The elbow joint's output points sideways and the forearm leaves square to it. We need the corner piece between them.

Take the point where the two axes cross as datum. The elbow's mouth is 47.5 mm from it, the forearm's 52 mm. The elbow's spigot is 68 mm across and enters 8 mm, held by eight radial M3 screws 4.6 mm behind the mouth. The forearm tube's is 57 mm, 7.7 mm deep so that its shoulder seats on the rim, with six. Each spigot carries a 3 mm pin that stands out 2.5 mm, 2 mm behind the mouth, and fixes its angle: the elbow's points the way the forearm leaves, the forearm's away from the elbow, each midway between two screws. The neighbours are 75 and 64 mm across, and a rubber band covers each row of screws in a step 8 mm wide and 0.6 mm deep. Behind the screws, a chamfer on each spigot's end, 1.4 mm on the elbow's and 1.1 mm on the forearm tube's, squeezes a 1 mm O-ring into the corner of its socket. Wires with their plugs pass through. Peak moment 45 N m, where the elbow's brake slips at its tightest; splashes, people nearby. 1,500 a year.

A hollow bend that also tapers can't be turned, and milling the inside round the corner is awkward. I cast it in A356 in a metal mould with a core, and machine only the two mouths.

The outside is a smooth quarter bend from 75 to 64 mm, flush with its neighbours and with no edge to catch a sleeve or a hand. The wall is 5 mm near the mouths and 4 mm in the middle of the bend, where the core bulges by 1 mm to give the plugs more room.

Each socket is bored 8 mm deep to a ledge 1.5 mm wide. The O-ring lies in that corner, behind the screw holes and the notch, and keeps splashes from the wires. Its wall under the band is 2.9 mm, enough to countersink the M3 heads. At 45 N m the smaller socket sees about 6 MPa before the holes. A notch in each rim takes the pin.

The part in CadQuery (millimetres):

```python
"""Elbow counterpart."""

from math import cos, pi, sin
import cadquery as cq

ELBOW_OFFSET = 92.85
MEDIUM = dict(
    r=37.5,  # barrel and port
    end=44.5,  # centre to the barrel's output end
    band=8,  # width of the seam band, and depth of the socket under it
    spigot=68,
    seam_m=3, seam_n=8, seam_head=5.6, screw_in=4.6,  # radial DIN 965 screws under the band
)
SMALL = dict(r=32, band=8, spigot=57, seam_m=3, seam_n=6, seam_head=5.6, screw_in=4.6)
SEAM_GAP = 0.85
BAND_T = 0.6
HEAD_SINK = 0.25
CLOCK_PIN = 3
CLOCK_NOTCH = 4
SLIP = 0.04
LEAD_IN = 0.4
PORT_LEDGE = 1.5
BEND_IN, BEND_OUT = ELBOW_OFFSET - MEDIUM["end"] - SEAM_GAP, 52  # the counterpart's corner to its two mouths
CLEAR = {3: 3.4}


def turned(points):
    """A turned piece, from (radius, z)."""
    return cq.Workplane("XZ").polyline(points).close().revolve(360, (0, 0, 0), (0, 1, 0))


def countersunk_hole(m, depth, above, head):
    r = head / 2
    return turned([(0, above), (r, above), (r, 0), (CLEAR[m] / 2, CLEAR[m] / 2 - r), (CLEAR[m] / 2, -depth), (0, -depth)])


def seam_socket(j):
    """What is cut away to make a socket: the bore for the spigot, the step for the band, and the openings."""
    r, band_r = j["spigot"] / 2, j["r"] - BAND_T
    socket = turned([
        (0, -j["band"]), (r, -j["band"]), (r, -LEAD_IN), (r + LEAD_IN, 0), (band_r, 0),
        (band_r, -j["band"]), (j["r"] + 1, -j["band"]), (j["r"] + 1, 6), (0, 6),
    ])

    # Through a socket's wall: the countersunk holes, and the notch for the clocking pin.
    screw = (
        countersunk_hole(j["seam_m"], 5, 0.5, j["seam_head"])
        .rotate((0, 0, 0), (0, 1, 0), 90)
        .translate((band_r - HEAD_SINK, 0, -j["screw_in"]))
    )
    for k in range(j["seam_n"]):
        socket = socket.union(screw.rotate((0, 0, 0), (0, 0, 1), (k + 0.5) * 360 / j["seam_n"]))
    notch = (
        cq.Workplane("XY")
        .box(7, CLOCK_PIN + SLIP, CLOCK_NOTCH + 1, centered=(False, True, False))
        .translate((r - 1, 0, -CLOCK_NOTCH))
    )
    return socket.union(notch)


BEND_MOUTHS = (
    (MEDIUM, cq.Location((0, 0, BEND_IN))),
    (SMALL, cq.Location((BEND_OUT, 0, 0), (0, 1, 0), 90)),
)


def bend_body(r_in, r_out, stock=0, belly=0):
    """A quarter bend that narrows from the elbow's size to the forearm's, with a straight length at each mouth."""
    a, b = BEND_OUT - SMALL["band"], BEND_IN - MEDIUM["band"]
    sections = []
    for k in range(9):
        t = k * pi / 16
        plane = cq.Plane((a * (1 - cos(t)), 0, b * (1 - sin(t))), (cos(t), 0, sin(t)), (sin(t), 0, -cos(t)))
        r = r_out + (r_in - r_out) * cos(t) ** 2 + belly * sin(2 * t) ** 2
        sections.append(cq.Workplane(plane).circle(r).val())
    return (
        cq.Workplane(obj=cq.Solid.makeLoft(sections))
        .union(cq.Workplane("XY", origin=(0, 0, b)).circle(r_in).extrude(MEDIUM["band"] + stock))
        .union(cq.Workplane("YZ", origin=(a, 0, 0)).circle(r_out).extrude(SMALL["band"] + stock))
    )


def bend_room(stock=0):
    return bend_body(MEDIUM["spigot"] / 2 - PORT_LEDGE, SMALL["spigot"] / 2 - PORT_LEDGE, stock, 1)


bend = bend_body(MEDIUM["r"], SMALL["r"]).cut(bend_room(1))
for j, mouth in BEND_MOUTHS:
    bend = bend.cut(cq.Workplane(obj=seam_socket(j).val().moved(mouth)))

result = bend
```
